The short module of a cross stage needs a cover over its screw, removable without disturbing the carriage. Take heights from the module's underside, lengths from its motor face and widths from its centreline.

Two pillars carry it, 36 mm wide with flat tops at height 68.5, at 65 to 95 and 330 to 345 mm. Both can take M3 threads. The module's end plates face each other at 12 and 347 mm.

The carriage runs along the cover. Its wings stand at ±32.5, with a channel floor at 61.5 between them. In the middle of the channel a hump, ±25.5 wide, rises to 67. The tool plate bridges the wings at 73. Keep at least 1 mm from everything that moves. The cover bears no load but its own weight, and 300 are needed a year.

Everything here runs straight along the module, so the cover is a 6063-T6 extrusion, sawn to 334 mm. That leaves 0.5 mm to each end plate, enough to lift it out between the wings once the tool is off.

The section is a shallow inverted channel, 62 mm wide and 2.5 mm thick. Its top is at 71, 2 mm under the tool plate. The sides turn down to 63, around the carriage's hump. They stiffen the sheet between the pillars and shield the gap at the edge. Clearance is 1.5 mm to the wings, the channel floor and the top of the hump. The upper corners are bevelled by 3 mm.

Four M3 holes, two over each pillar and 20 mm apart, are countersunk, which leaves the top flat. After sawing it is only drilled in a jig and anodised.

The part in build123d (millimetres):

```python
"""Y cover. Heights and widths are as in the module, but y = 0 is the cover's end toward the motor, 12.5 mm from the motor face."""

import math
from build123d import *

UP = (0, 0, 1)
DOWN = (0, 0, -1)
BACK = (0, 1, 0)
RIGHT = (1, 0, 0)
LEFT = (-1, 0, 0)
SIDES = (1, -1)
HANGING = (Align.CENTER, Align.CENTER, Align.MAX)
CLEARANCE = {3: 3.4, 4: 4.5, 5: 5.5, 6: 6.6}
DRILL_POINT = 140
DIE_RADIUS = 0.4
FLOAT = 0.2  # the second rail, its blocks and the far support of X stand clear of their shoulders
COVER_T = 2.5
COVER_SCREW, COVER_SCREW_X, COVER_SCREW_HEAD = (3, 8), 10, 6
MOTOR_PLATE_T = 12
HOUSING_Y = 65
HOUSING_L = 30
BUMPER_SINK = 5
ADAPTER_T = 12


class Long:
    """Sizes of the long module, X."""

    name = "X"
    length, width, wall_top, axis_z, cover_top = 940, 120, 54, 36, 72
    wall, wall_bevel, slot_z, flute_z = 3, 3, 8, 37
    groove_z, groove_depth = (19.5, 21.5), 1
    floor, trough, ledge_top = 10, 26, 22.5
    voids = [(29, 33, 3.5, 13), (45, 52, 3.5, 13)]  # x0, x1, z0, z1
    cover_half, cover_flat, eave_z, knee_r = 49.5, 35.5, 65.5, 10
    cover_y, cover_l = 0, length
    rib_xs, rib_w, rib_z, rib_play = (16, 26), 3, 63, 1  # ribs under the cover, which pass through the end plate
    rib_cut_half, rib_cut_r = 34.5, 7.5  # they are milled off over the motor plate
    end_plate_t, neck_r, plate_bevel = 12, 3.5, 1.5
    ports = [(39, 8), (54, 18.5)]
    plate_screw, end_screw, plate_dowel = (4, 16), (4, 14), (20, 5)
    plate_sink = end_sink = 4.5
    cover_screws_y = (MOTOR_PLATE_T / 2, length - end_plate_t / 2)

    # Size 15 rails with low blocks
    rail_x, seat_z, rail_y, rail_l, rail_pitch, rail_holes = 38, 19, 107, 800, 60, 14
    rail_w, rail_h, rail_waist, rail_screw, rail_bore, rail_sink = 15, 12.5, 11, (4, 16), 7.5, 5.3
    shoulder_side = 1  # outboard of the rail
    block_w, block_h, block_gap, block_l, block_steel, seal_t = 34, 24, 4.5, 57, 40, 2
    block_square, block_depth, block_screw, block_screw_in, block_end = 26, 6, (4, 12), 5, 29
    oil_d, oil_z, oil_depth, nipple_l, nipple_af = 4, 18.5, 8, 6, 6  # an M4 nipple in each block's outer end, for a needle laid into the side slot

    carriage_y, carriage_l, carriage_top, cover_gap = 357, 135, 78, 1.2
    window_half, window_eave = 51, 66.2  # the cover passes through the carriage
    keel_half, keel_z, shoulder_h, deck_z = 20, 17, 3.5, 61
    flag_z, flag_sides = 60, (RIGHT, LEFT)

    # Supports; the far one is set in line between the walls of its pocket and bears against the end plate
    support_y, foot_top, pillar_half, pillar_top = 908, 26, 33, 62
    support_l, support_screw_y = length - end_plate_t - support_y, 5
    pocket_z, pocket_half, foot_screw, foot_screw_x = 16, 45, (4, 50), 38
    foot_half = pocket_half - FLOAT
    housing_half, housing_top = 44, pillar_top
    foot_screw_finish = "black steel"  # class 12.9
    far_screw, far_screw_x = (5, 20), foot_screw_x
    post, far_bumper, far_bumper_y = (31, 54), (22, 51), BUMPER_SINK


class Cross:
    """Sizes of the short module, Y."""

    name = "Y"
    length, width, wall_top, axis_z, cover_top = 353, 88, 44, 46, 71
    overhang = 163  # from its motor face to the middle of the long module
    wall, wall_bevel, slot_z, flute_z = 4, 1, 17.5, 26
    floor, trough, rib_top, pad_x, gutter_z, inside_x = 6, 10, 14, 29, 11, 36.5
    recess_z = (23, 33.5)  # the wall is thin between its T-slot and its upper screw
    cover_half, cover_flat, eave_z, lip_z, knee_r = 31, 28, 68, 63, DIE_RADIUS
    end_plate_t, neck_r, plate_bevel, motor_plate_top = 6, 4, 2, 78
    cover_play = 0.5  # to each plate
    cover_y, cover_l = MOTOR_PLATE_T + cover_play, length - MOTOR_PLATE_T - end_plate_t - 2 * cover_play
    ports = [(40, 5), (40, 37)]
    plate_screw, plate_sink, notch_w = (3, 16), 3.5, 6.5
    end_screw, end_sink = (3, 12), 0
    plate_dowel = (24, 6)

    # Miniature size 12 rails with long blocks
    rail_x, seat_z, rail_y, rail_l, rail_pitch, rail_holes = 19, 12, 104, 225, 25, 9
    rail_w, rail_h, rail_waist, rail_screw, rail_bore, rail_sink = 12, 8, 10, (3, 10), 6, 4.5
    shoulder_side = -1  # inboard of the rail
    block_w, block_h, block_gap, block_l, block_steel, seal_t = 27, 13, 3, 45.4, 32.4, 1.5
    block_square, block_depth, block_screw, block_screw_in, block_end = 20, 3.5, (3, 8), 3, 22.7
    oil_d, oil_z, oil_depth = 2, 10.5, 6  # an oil hole in each block's outer end, for a needle laid into the side slot

    carriage_y, carriage_l, carriage_top, cover_gap = 218, 92, 73, 1.5
    wing_z, wing_bevel = 46, (2, 4)
    hump_half, shoulder_h = 25.5, 2
    tool_x, tool_span, tool_thread, tool_depth = 38, 74, 5, 10
    flag_z, flag_sides = 65, (RIGHT,)

    support_y, foot_half, foot_top, pillar_half, pillar_top = 330, 35, 50, 18, cover_top - COVER_T
    support_l = 15
    support_screw_y = support_l / 2
    pocket_z, pocket_half, foot_screw, foot_screw_x = seat_z, 20, (4, 40), 22.5
    housing_half, housing_top = foot_half, foot_top
    foot_screw_finish = "stainless steel"
    far_screw, far_screw_x, far_dowel_x = (5, 40), 24, 16  # two dowels take the thrust of the far stop
    post, far_bumper, far_bumper_y = (28.5, 31.5), (18, 35), 0
    cover_screws_y = (HOUSING_Y + HOUSING_L / 2, support_y + support_l / 2)


ADAPTER_AT = Pos(0, Long.carriage_y + Long.carriage_l / 2, Long.carriage_top)
Long.place = Location()
Cross.place = ADAPTER_AT * Pos(-Cross.overhang, 0, ADAPTER_T) * Rot(0, 0, -90)


def point_length(d):
    return d / 2 / math.tan(math.radians(DRILL_POINT / 2))


def rows(x, ys, z):
    """Holes in two rows along the module."""
    return [(side * x, y, z) for side in SIDES for y in ys]


def cover_holes(m):
    return rows(COVER_SCREW_X, [y - m.cover_y for y in m.cover_screws_y], m.cover_top)


def facing(points, way):
    return [Plane(origin=point, z_dir=way).location for point in points]


def plain_holes(points, way, d, depth, lead_in=0.0, drill_point=False):
    with Locations(*facing(points, way)):
        Cylinder(d / 2, depth, align=HANGING, mode=Mode.SUBTRACT)
        if lead_in:
            Cone(d / 2, d / 2 + lead_in, lead_in, align=HANGING, mode=Mode.SUBTRACT)
        if drill_point:
            with Locations((0, 0, -depth)):
                Cone(0, d / 2, point_length(d), align=HANGING, mode=Mode.SUBTRACT)


def symmetric(half, radius=0.0):
    """An outline from the corners of its right half, from the bottom up. A third number is that corner's own radius."""
    corners = [(*corner, radius)[:3] for corner in half]
    corners += [(-x, z, r) for x, z, r in reversed(corners)]
    with BuildSketch() as outline:
        Polygon(*[corner[:2] for corner in corners], align=None)
        for r in sorted({corner[2] for corner in corners} - {0}):
            spots = [Vector(x, z) for x, z, own in corners if own == r]
            fillet([v for v in outline.vertices() if any((Vector(v) - spot).length < 1e-4 for spot in spots)], r)
    return outline.sketch


def cover_underside(m):
    """The eave and the knee under a cover."""
    slope = math.atan2(m.cover_top - m.eave_z, m.cover_half - m.cover_flat)
    return (m.cover_half, m.eave_z - COVER_T / math.cos(slope)), (m.cover_flat - COVER_T * math.tan(slope / 2), m.cover_top - COVER_T)


def cover_section(m):
    eave, knee = cover_underside(m)
    if m is Long:
        rib = [(-m.rib_w / 2, knee[1]), (-m.rib_w / 2, m.rib_z), (m.rib_w / 2, m.rib_z), (m.rib_w / 2, knee[1])]
        under = [*[(x + u, z) for x in m.rib_xs for u, z in rib], knee, eave]
    else:
        under = [knee, (eave[0] - COVER_T, eave[1] + COVER_T), (eave[0] - COVER_T, m.lip_z), (eave[0], m.lip_z)]
    return symmetric([*under, (m.cover_half, m.eave_z), (m.cover_flat, m.cover_top, m.knee_r)], DIE_RADIUS)


def rib_cut_outline():
    reach = MOTOR_PLATE_T + Long.rib_play
    return symmetric([(Long.rib_cut_half, -reach), (Long.rib_cut_half, reach)], Long.rib_cut_r)


m = Cross

d = CLEARANCE[COVER_SCREW[0]]
with BuildPart() as lid:
    extrude(Plane.XZ * cover_section(m), m.cover_l, dir=BACK)
    plain_holes(cover_holes(m), UP, d, COVER_T, (COVER_SCREW_HEAD - d) / 2)
    if m is Long:
        extrude(Plane.XY.offset(m.cover_top - COVER_T) * rib_cut_outline(), m.cover_top - m.rib_z, dir=DOWN, mode=Mode.SUBTRACT)

result = lid.part
```
